This part closes the underside of a robot vacuum's half-round bumper and moves with it: 3.5 mm back, and 1 degree each way about (0, 165). Datum: robot centre, y forward, z up from the floor.

- Bumper (PC-ABS): inner wall at radius 172.5. Bosses for 2.2 screws end at z 22.2, on radius 168.6 at 6, 33, 53, 66, 114, 127, 147 and 174 degrees. Its nose ramp, from 45 to 135 degrees, starts at z 20.5, radius 175, and falls inward at 25 degrees.
- Chassis: underside at z 20, top at z 22, with a pivot slot 3.9 wide at (0, 165) and slots 5.4 wide at (±68, 141). Its edge is notched at each bumper screw, and clears a boss 6.8 wide and up to 7.8 long by at least 0.4 as it slides or swings.
- Bottom cover: radius 160, up to z 17.4.
- Two springs of 1.5 N push forward at (±68, 139), z 25.6. Light beams at z 31 to 36 must be broken as the bumper yields.

Sills of 20 mm scrape along it. We need 200,000 a year.

One moulding can be ramp, pivot and sensor flag. I choose polycarbonate, since the outer edge is only 0.6 mm thick and meets sills. It is pigmented an opaque white, as clear polycarbonate would let the light beams through.

The strip is a half ring from radius 164.5 to 172.2. Its underside falls inward from z 19.2 to 16.3, and carries on the nose ramp: at radius 172.2 the ramp's line is at 20.5 - 2.8 x tan 25° = z 19.2, and the strip's edge lies on it. That leaves the edge 0.6 mm thick. An edge of 0.9 mm would stand 0.3 mm below the ramp, and could catch on a sill. Pushed back 3.5 mm, the inner edge still clears the bottom cover by 1 mm.

Two square pegs, 4 mm wide, rise to z 36. The springs bear on them low down, and their upper ends break the beams. Bending is small: 1.5 N x 5.8 mm on a 10.7 mm³ section is 0.8 MPa. Their tops taper, to pass the springs on assembly. A 3.6 mm peg at the nose runs in the pivot slot.

PC and PC-ABS don't shrink alike. A difference of 0.2% over the 225 mm from nose to end hole is 0.45 mm. So only the two holes nearest the nose are round; the others are slots that point to it and give ±0.3 to ±0.5 mm. The screw heads lie in recesses.

The part in build123d (millimetres):

```python
"""Bumper strip."""

from functools import cache
from math import acos, atan2, cos, degrees, dist, radians, sin, tan
from build123d import *

def polar(r, angle, centre=(0, 0)):
    return (centre[0] + r * cos(radians(angle)), centre[1] + r * sin(radians(angle)))


def both(*points):
    """Each point on the right, and its twin on the left."""
    return [(side * x, y) for x, y in points for side in (1, -1)]


DRAFT = 0.6
BODY_R = 175
BUMPER_PIVOT, PIVOT_PEG_D = (0, 165), 3.6  # a knock on a flank swings the bumper 2.9 aside about this peg
BUMPER_SCREW_R, BUMPER_SCREW_Z = 168.6, (20.6, 22.2)
BUMPER_SCREWS = [polar(BUMPER_SCREW_R, a) for a in (6, 33, 53, 66, 114, 127, 147, 174)]
STRIP_Z, STRIP_R = (17.8, 19.8), (164.5, 172.2)
STRIP_CLEAR, STRIP_RECESS, STRIP_BOSS, STRIP_FLOAT = 2.7, 4.8, 6.8, (0.5, 0.4, 0.3, 0)  # how far each slot reaches both ways, from the strip's end to its nose
NOSE_Z = 20.5
NOSE_SLOPE = 25
SPRING_PEGS = both((68, 141))
PEG = 4
PEG_TOP_Z = 36
FLOOR_Z = 22


def disc(d, *centres):
    with BuildSketch() as sketch:
        with Locations(*(centres or [(0, 0)])):
            Circle(d / 2)
    return sketch.sketch


def oblong(width, height, *centres, r=0, turn=0):
    with BuildSketch() as sketch:
        with Locations(*(centres or [(0, 0)])):
            if r:
                RectangleRounded(width, height, r, rotation=turn)
            else:
                Rectangle(width, height, rotation=turn)
    return sketch.sketch


def rect(x0, x1, y0, y1, r=0):
    return oblong(abs(x1 - x0), abs(y1 - y0), ((x0 + x1) / 2, (y0 + y1) / 2), r=r)


def poly(points):
    """A polygon; a point's third number rounds that corner."""
    area = sum(a[0] * b[1] - b[0] * a[1] for a, b in zip(points, [*points[1:], points[0]]))
    with BuildSketch() as sketch:
        Polygon(*[p[:2] for p in (points if area > 0 else points[::-1])], align=None)
        for x, y, r in (p for p in points if len(p) == 3):
            fillet(sketch.vertices().sort_by_distance((x, y))[0], r)
    return sketch.sketch


def hull(*circles):
    """The outline of a belt round circles (x, y, r) that are given counter-clockwise."""
    pairs = list(zip(circles, circles[1:] + circles[:1]))
    normals = [degrees(atan2(b[1] - a[1], b[0] - a[0]) - acos((a[2] - b[2]) / dist(a[:2], b[:2]))) for a, b in pairs]
    with BuildSketch() as sketch:
        with BuildLine():
            for k, (a, b) in enumerate(pairs):
                CenterArc(a[:2], a[2], normals[k - 1], (normals[k] - normals[k - 1]) % 360)
                Line(polar(a[2], normals[k], a), polar(b[2], normals[k], b))
        make_face()
    return sketch.sketch


def bar(a, b, width):
    return hull((*a, width / 2), (*b, width / 2))


def prism(sketch, start, end, slope=DRAFT, plane=Plane.XY):
    """The sketch, extruded from start to end along the plane's normal, and narrowing by the draft."""
    base = plane.offset(start)
    way = plane.z_dir if end > start else -plane.z_dir
    with BuildPart() as body:
        extrude(base * sketch, abs(end - start), dir=way)
    solids = body.solids()
    if slope:
        sides = lambda solid: [f for f in solid.faces() if abs(f.normal_at().dot(way)) < 0.5]
        solids = [solid.draft(sides(solid), Plane(base.origin, z_dir=way), slope) for solid in solids]
    return Part(solids)


def rise(sketch, start, end, slope=DRAFT, plane=Plane.XY):
    """Adds a drafted extrusion to the part that is being built; its root is at start."""
    add(prism(sketch, start, end, slope, plane))


def sink(sketch, start, end, slope=DRAFT, plane=Plane.XY):
    """Cuts a drafted pocket; its mouth is at start."""
    add(prism(sketch, start, end, slope, plane), mode=Mode.SUBTRACT)


def pierce(sketch, start, end, plane=Plane.XY):
    sink(sketch, start, end, 0, plane)


def turned(profile, start=0, end=360):
    """A profile of (r, z) points, revolved about z."""
    with BuildPart() as body:
        revolve(Rot(0, 0, start) * (Plane.XZ * poly(profile)), Axis.Z, end - start)
    return body.part


def nose_z(r):
    return NOSE_Z - (BODY_R - r) * tan(radians(NOSE_SLOPE))


def screw_floats():
    return zip(BUMPER_SCREWS, STRIP_FLOAT + STRIP_FLOAT[::-1])


def strip_slots(width):
    """The two holes at the nose are round. The others are slots that point to the nose, as strip and bumper don't shrink alike."""
    outlines = []
    for (x, y), reach in screw_floats():
        way = degrees(atan2(BUMPER_SCREW_R - y, -x))
        outlines.append(bar(polar(reach, way, (x, y)), polar(-reach, way, (x, y)), width) if reach else disc(width, (x, y)))
    return Sketch(outlines)


@cache
def make_bumper_strip():
    inner, outer = STRIP_R
    seat, top = BUMPER_SCREW_Z
    with BuildPart() as strip:
        add(turned([(inner, STRIP_Z[1]), (inner + 0.1, nose_z(inner + 1.5)), (inner + 1.5, nose_z(inner + 1.5)), (outer, nose_z(outer)), (outer, STRIP_Z[1])], 1, 179))  # its underside carries on the nose ramp
        rise(Sketch([rect(x - 7, x + 7, y - 3, 170) & disc(334) for x, y in SPRING_PEGS]) + (disc(6.4, BUMPER_PIVOT) & disc(334)), *STRIP_Z, 0)
        rise(oblong(PEG, PEG, *SPRING_PEGS, r=0.5), STRIP_Z[1], PEG_TOP_Z - 1.5)
        rise(oblong(PEG - 0.4, PEG - 0.4, *SPRING_PEGS), PEG_TOP_Z - 1.5, PEG_TOP_Z, 25)  # leads it past its spring
        rise(disc(PIVOT_PEG_D, BUMPER_PIVOT), STRIP_Z[1], FLOOR_Z + 0.8, 0)
        rise(strip_slots(STRIP_BOSS), STRIP_Z[1], top)
        sink(strip_slots(STRIP_RECESS), 15, seat)
        pierce(strip_slots(STRIP_CLEAR), seat, top)
    return strip.part


result = make_bumper_strip()
```
